Grippers and other tools bolt to this part, the outermost face of a small robot arm, so its front must follow ISO 9409-1-50-4-M6: Ø63, four M6 threads on Ø50, a Ø31.5 recess and a Ø6 pin hole. It passes every load on to the hub of a force sensor and may touch nothing else but a soft foam seal, Ø49 to Ø55, behind its rim. The hub is Ø22, lies 18.5 mm behind the front face and has a Ø8 bore; on Ø15 it has four holes for M3 screws (at 45° and every 90° on) and two for Ø3 dowels (5° and 175°). The fixed housing begins 13.5 mm behind the front, with a Ø39 opening. Tools weigh up to 3 kg, and a sudden stop brings 23 N m. Yearly quantity: 2,500.

The standard fixes the front; what is left to choose is how to reach the sensor without touching the housing. A disc with a neck does that, turned from 6061 bar in line with the recess.

The disc is 13 mm thick. That gives the M6 threads 10 mm of depth without breaking through, and leaves 0.5 mm to the housing. The Ø22 neck matches the sensor's hub and passes the opening with 8.5 mm all round. At 23 N m it sees only about 26 MPa where the holes weaken it.

The screws decide more than the neck. On so small a circle the outermost takes up to about 710 N, well within an M3 screw's strength. Their threads are 8 mm deep and stop 4 mm short of the recess, so the face stays closed against splashes. A Ø7.96 pilot centres the neck in the sensor. The dowels, at unequal spacing, carry the twist and let the parts go together one way only. Chamfered mouths lead bolts and pin in.

The model, in CadQuery:

```python
"""Tool flange."""

import math
import cadquery as cq

SLIP = 0.04
TIGHT = 0.02
TOOL_D, TOOL_PCD, TOOL_RECESS_D, TOOL_RECESS, TOOL_PIN = 63, 50, 31.5, 6.5, 6  # ISO 9409-1-50-4-M6
TOOL_FLANGE, TOOL_GAP, TOOL_LEDGE = 13, 0.5, 5
SENSOR_Z = TOOL_FLANGE + TOOL_GAP + TOOL_LEDGE
SENSOR = 4
SENSOR_HUB_D = 22
SENSOR_HUB_PCD = 15
SENSOR_PIN_D = 3
SENSOR_HUB_PINS = (5, 175)
TOOL_HOLE_MOUTH = 7


def polar(r, degrees):
    return (r * math.cos(math.radians(degrees)), r * math.sin(math.radians(degrees)))


TOOL_PIN_ANGLE = 45
TOOL_THREAD, SENSOR_THREAD, SENSOR_PILOT_D = 10, 8, 8


def tool_flange_section():
    recess_r, flange_r = TOOL_RECESS_D / 2, (TOOL_D - SLIP) / 2
    hub_r, pilot_r = SENSOR_HUB_D / 2, (SENSOR_PILOT_D - SLIP) / 2
    return (
        cq.Workplane("XZ")
        .moveTo(0, TOOL_RECESS)
        .lineTo(recess_r, TOOL_RECESS)
        .lineTo(recess_r, 0.5)
        .lineTo(recess_r + 0.5, 0)
        .lineTo(flange_r - 0.8, 0)
        .lineTo(flange_r, 0.8)
        .lineTo(flange_r, TOOL_FLANGE - 0.4)
        .lineTo(flange_r - 0.4, TOOL_FLANGE)
        .lineTo(hub_r + 1, TOOL_FLANGE)
        .threePointArc(
            (hub_r + 1 - math.sqrt(0.5), TOOL_FLANGE + 1 - math.sqrt(0.5)),
            (hub_r, TOOL_FLANGE + 1),
        )
        .lineTo(hub_r, SENSOR_Z - 0.3)
        .lineTo(hub_r - 0.3, SENSOR_Z)
        .lineTo(pilot_r, SENSOR_Z)
        .lineTo(pilot_r, SENSOR_Z + 1.6)
        .lineTo(pilot_r - 0.4, SENSOR_Z + 2)
        .lineTo(0, SENSOR_Z + 2)
        .close()
    )


def make_tool_flange():
    # seen from below, y is reversed
    below = cq.Workplane(cq.Plane(origin=(0, 0, 0), xDir=(1, 0, 0), normal=(0, 0, -1)))
    hub = cq.Workplane("XY", origin=(0, 0, SENSOR_Z))
    return (
        tool_flange_section()
        .revolve(360, (0, 0, 0), (0, 1, 0))
        .copyWorkplane(below)
        .polarArray(TOOL_PCD / 2, 0, 360, 4)
        .cskHole(6, TOOL_HOLE_MOUTH, 90, depth=TOOL_THREAD)
        .copyWorkplane(below)
        .pushPoints([polar(TOOL_PCD / 2, -TOOL_PIN_ANGLE)])
        .cskHole(TOOL_PIN, TOOL_HOLE_MOUTH, 90, depth=TOOL_RECESS)
        .copyWorkplane(hub)
        .polarArray(SENSOR_HUB_PCD / 2, 45, 360, 4)
        .hole(3, SENSOR_THREAD)
        .copyWorkplane(hub)
        .pushPoints([polar(SENSOR_HUB_PCD / 2, a) for a in SENSOR_HUB_PINS])
        .hole(SENSOR_PIN_D - TIGHT, SENSOR + 1)
    )


result = make_tool_flange()
```
